On each drone arm a stowage clip holds the arm when folded. We need the piece that carries this clip on the fixed 40 mm tube and also guides a spray hose.

Datum: tube axis, at an M3 tapped hole in the tube's right side. Looking outboard, the clip's upright M4 bolt stands 48 mm to the left and 5 mm outboard. The clip's two cheeks lie 10.1 mm above and below the axis, and its bridge is 11 mm from the bolt. The 8 mm hose runs 28 mm below the axis and must slide.

A hinge fitting starts 13 mm outboard. Pulling the arm free loads the bolt with 90 N, level, at 40° to the tube. It works outdoors in spray; 1,600 a year.

One moulding in PA6-GF30 can hold the bolt and guide the hose, so neither needs a bracket. The ring is 46 mm outside on a 40.1 mm bore and 25 mm long, ending 0.5 mm short of the hinge fitting. One M3 screw fixes its place and angle.

The lug is 20 mm high, to fit between the clip's cheeks. Pockets from both sides leave a thin web between 3 mm flanges, which keeps the moulded section even. Of the 90 N, 69 N bends the lug along the tube. Over 26 mm that is 1.8 N m, or about 12 MPa in the two flanges.

The hose passes through an 8.4 mm eye only 8 mm long, so it slides without much drag. Both mouths of the eye are rounded to a radius of 0.8 mm, because sharp edges of glass-filled nylon would chafe the hose as it slides and shakes; the eye's 2.3 mm wall has room for it. The ring is moulded along the tube's axis, with side pins for the screw and bolt holes.

The part in FreeCAD (millimetres):

```python
"""Clip band. Its z is the arm's axis; the lug for the clip points to x and the hose eye to -y."""

import math
import FreeCAD as App
import Part
from FreeCAD import Vector

DRAFT = 1
CLEAR = {3: 3.4, 4: 4.5, 5: 5.5}
TUBE_D = 40
BAND_X = 255
BAND_L = 25
CLIP_PIN = (260, 48)
FITTING_D = 46
FIT = 0.1
EYE_DROP = 28
HOSE_D = 8
EYE_ROUND = 0.8  # at both mouths of the hose eye, against chafing


def tan(angle):
    return math.tan(math.radians(angle))


def oblong(u0, u1, v0, v1, z, radius=0):
    """A closed rectangular wire at height z, with rounded corners if radius is given."""
    if not radius:
        return Part.makePolygon([Vector(u, v, z) for u, v in ((u0, v0), (u1, v0), (u1, v1), (u0, v1), (u0, v0))])
    corners = (
        (u1 - radius, v0 + radius, -90),
        (u1 - radius, v1 - radius, 0),
        (u0 + radius, v1 - radius, 90),
        (u0 + radius, v0 + radius, 180),
    )
    arcs = []
    for u, v, start in corners:
        angles = [math.radians(start + a) for a in (0, 45, 90)]
        arcs.append([Vector(u + radius * math.cos(a), v + radius * math.sin(a), z) for a in angles])
    edges = []
    for arc, following in zip(arcs, arcs[1:] + arcs[:1]):
        edges.append(Part.Arc(*arc).toShape())
        edges.append(Part.LineSegment(arc[2], following[0]).toShape())
    return Part.Wire(edges)


def tapered(u0, u1, v0, v1, z, height, taper, radius=0):
    """A block from z to z + height that narrows toward its end."""
    inset = abs(height) * tan(taper)
    start = oblong(u0, u1, v0, v1, z, radius)
    end = oblong(u0 + inset, u1 - inset, v0 + inset, v1 - inset, z + height, radius - inset if radius else 0)
    return Part.makeLoft([start, end], True, True)


def rod(d, start, end, draft=0):
    """A round bar; with draft it narrows toward its end."""
    start = Vector(*start)
    way = Vector(*end) - start
    if draft:
        return Part.makeCone(d / 2, d / 2 - way.Length * tan(draft), way.Length, start, way)
    return Part.makeCylinder(d / 2, way.Length, start, way)


CLIP_LUG = CLIP_PIN[0] - BAND_X

tip = CLIP_PIN[1] + 4.8
upper, lower = [rod(FITTING_D, (0, 0, 0), (0, 0, z), 0.6) for z in (BAND_L / 2, -BAND_L / 2)]
band = upper.fuse(lower).removeSplitter()

upper, lower = [tapered(18, tip + 1, -10, 10, CLIP_LUG, h, 0.6) for h in (6.3, -6.3)]
lug = upper.fuse(lower).removeSplitter()
corners = [(18, CLIP_LUG - 6.2), (tip, CLIP_LUG - 4.8), (tip, CLIP_LUG + 4.8), (18, CLIP_LUG + 6.2)]
profile = Part.Face(Part.makePolygon([Vector(x, -11, z) for x, z in corners + corners[:1]]))
side_view = profile.extrude(Vector(0, 22, 0))
tip_edges = [e for e in side_view.Edges if abs(e.CenterOfMass.x - tip) < 0.01 and abs(e.CenterOfMass.y) < 0.01]
side_view = side_view.makeFillet(4, tip_edges)
band = band.fuse(lug.common(side_view)).removeSplitter()

for side in (1, -1):
    pocket = tapered(22, CLIP_PIN[1] - 5, -7, 7, CLIP_LUG + side * 6.3, -side * 5, 2, 2)
    band = band.cut(pocket.cut(rod(FITTING_D + 1, (0, 0, -9), (0, 0, 15))))

upper, lower = [rod(HOSE_D + 5, (0, -EYE_DROP, 0), (0, -EYE_DROP, z), DRAFT) for z in (4, -4)]
eye = upper.fuse(lower).removeSplitter()
eye = eye.cut(rod(HOSE_D + 0.4, (0, -EYE_DROP, -BAND_L), (0, -EYE_DROP, BAND_L))).removeSplitter()
mouths = [e for e in eye.Edges if isinstance(e.Curve, Part.Circle) and e.Curve.Radius < HOSE_D / 2 + 1]
eye = eye.makeFillet(EYE_ROUND, mouths)
band = band.fuse(eye).removeSplitter()

for tool in (
    rod(TUBE_D + FIT, (0, 0, -BAND_L), (0, 0, BAND_L)),
    rod(CLEAR[4], (CLIP_PIN[1], -15, CLIP_LUG), (CLIP_PIN[1], 15, CLIP_LUG)),
    rod(CLEAR[3], (0, 0, 0), (-30, 0, 0)),
    rod(6.4, (0.6 - FITTING_D / 2, 0, 0), (-30, 0, 0)),
):
    band = band.cut(tool)

result = band.removeSplitter()
Part.show(result)
```
